Glass in a cabinet door must be held along its two upright edges without touching metal.

- The pane is 5 mm thick and 301 wide, behind a window 291 wide, so metal overlaps it by 5 mm at each side.
- Door skin and inner frame are clamped 9 mm apart, with the pane midway.
- Spacers on the clamping studs stand 1.5 mm outside the pane's edge and must keep it centred through this part.
- Seals along the top and bottom edges leave 712 mm of upright edge between them. They also carry the pane's weight.
- Nothing should show inside the window opening.
- Up to about 100 °C, with steam, grease and detergent.
- Eight go into each cabinet: 3,200 a year.

Heat, grease and food nearby point to silicone. The yearly need is 2.3 km of one section, so it is extruded as strip and cut to 712 mm.

The section is a U that slips over the glass edge and stays there while the door is closed up. The clamped gap leaves (9 − 5) / 2 = 2 mm a side. Each leg is 2.5 mm thick when free, so it is squeezed by 20 %: enough to hold the pane and take up small errors in the folded sheet.

The legs reach 3.5 mm over the glass and, when free, end 1.5 mm short of the window's edge. The back is 1.5 mm thick, which fills the space to the spacers and centres the pane. Overall the strip is 10 x 5 mm.

The legs need that room to stay out of the window. Silicone keeps its volume, so a 5 mm leg squeezed from 2.5 to 2 mm would spread to as much as 5 x 2.5 / 2 = 6.25 mm, which is 1.25 mm past the metal's edge. A 3.5 mm leg spreads to about 3.5 x 2.5 / 2 = 4.4 mm and ends 0.6 mm behind it.

The model, in OpenSCAD:

```openscad
// Side gasket.

$fn = 96;

WINDOW_H = 712;
GLASS_T = 5;
SIDE_LAP = 3.5;  // spreads to 4.4 when squeezed, behind the metal's 5
GASKET_LEG = 2.5;  // each leg is squeezed to 2
GASKET_BACK = 1.5;
SIDE_GASKET = [SIDE_LAP, WINDOW_H];

// A U round the edge of the glass.
module gasket(lap, length) {
    inner = GLASS_T / 2;
    outer = inner + GASKET_LEG;
    linear_extrude(height = length, center = true)
        polygon([
            [-outer, -GASKET_BACK],
            [outer, -GASKET_BACK],
            [outer, lap],
            [inner, lap],
            [inner, 0],
            [-inner, 0],
            [-inner, lap],
            [-outer, lap],
        ]);
}

gasket(SIDE_GASKET[0], SIDE_GASKET[1]);
```
